- Job: close the left bay of a glass drilling machine from below, and wall it off from the central tunnel where a waste drawer collects glass.
- Datum: x outward from the tunnel's middle, y from mid-depth, z up from the top of the frame's lower tubes.
- Tubes to lie on: x 160 to 260 and x 880 to 980, both running front to back, with corners rounded to 12.
- End tubes: they cross the bay between those two, with the same tops and corners, and begin at y -740 and 740.
- Legs: 100 x 100, on the outer tube. The middle one is at y -50 to 50; the end ones begin at y -740 and 740. A fourth stands on the inner tube, level with the front one.
- Tunnel: must stay free inside x 160. Its roof sheet has its underside at z 171 and reaches out to x 164.
- Load: a few hoses and cables lying loose.
- Environment: glass dust on the tunnel side; the bay must stay clean.
- Needed: 60 a year.

The part is both a floor and a dust wall, so one sheet does both, with no joint between wall and floor. It is 2 mm DC01, laser-cut with a single fold. The load is only hoses, so the 620 mm between the tubes needs no ribs.

The upstand stands at x 162 to 164, just outside the tunnel, and rises 171 to carry the roof's edge. The floor runs out to x 915. That laps the outer tube by 35 mm, of which 23 lie on the flat beyond its round corner, enough for stitch welds. Beside the end legs it is 1476 long, which leaves 2 mm to them at each end. Between the legs, that length would stop short of the end tubes too: because of their round corners, a slit 6.4 mm across and 620 long would stay open at each end, with nothing behind it to hold a sealant. So from x 262 to 878 the floor runs on by 35 mm at each end, to a length of 1546. There it laps the end tubes by 33 mm, of which 21 lie on the flat, again enough for stitch welds.

A notch 104 wide clears the middle leg by 2 mm on each face. These gaps allow for a welded frame that is never quite square, and they are sealed afterwards. The floor is painted with the frame.

CAD program (CadQuery, mm):

```python
"""Left floor."""

import cadquery as cq

WIDTH, DEPTH = 2000, 1720
SKIRT = 107
PANEL_PLAY = 3  # between the frame and the panels' lower flanges, for the weldment's bow and the paint
SHEET = 2  # panels, rims and covers; the inner bend radius is the same
INSET = 20
TUBE = 100
FRAME_LOW = SKIRT + SHEET + PANEL_PLAY
FRAME_X = WIDTH / 2 - INSET
LEG_X = FRAME_X - TUBE / 2
TUNNEL_X = 210
FRONT_Y = INSET + TUBE / 2
REAR_Y = DEPTH - INSET - TUBE / 2
FLOOR_Z = FRAME_LOW + TUBE
OPENING_TOP = 385
TUNNEL_HALF, TUNNEL_ROOF = TUNNEL_X - TUBE / 2, OPENING_TOP - SHEET  # the drawer's tunnel keeps glass dust out of the bays


def block(x, y, z):
    size = [span[1] - span[0] for span in (x, y, z)]
    return cq.Workplane("XY").box(*size, centered=False).translate((x[0], y[0], z[0]))


def make_left_floor():
    wall, half = TUNNEL_HALF + SHEET, (REAR_Y - FRONT_Y - TUBE) / 2 - SHEET
    top, end = TUNNEL_ROOF - FLOOR_Z, LEG_X - 15
    leg_side = LEG_X - TUBE / 2 - SHEET
    floor = (
        cq.Workplane("XZ")
        .moveTo(wall, top)
        .lineTo(wall, 2 * SHEET)
        .tangentArcPoint((wall + 2 * SHEET, 0), relative=False)
        .lineTo(end, 0)
        .lineTo(end, SHEET)
        .lineTo(wall + 2 * SHEET, SHEET)
        .tangentArcPoint((wall + SHEET, 2 * SHEET), relative=False)
        .lineTo(wall + SHEET, top)
        .close()
        .extrude(half, both=True)
    )
    # between the legs, onto the end tubes
    floor = floor.union(block((TUNNEL_X + TUBE / 2 + SHEET, leg_side), (-half - 35, half + 35), (0, SHEET)))
    # round the middle leg
    return floor.cut(block((leg_side, LEG_X), (-TUBE / 2 - SHEET, TUBE / 2 + SHEET), (0, SHEET)))


result = make_left_floor()
```
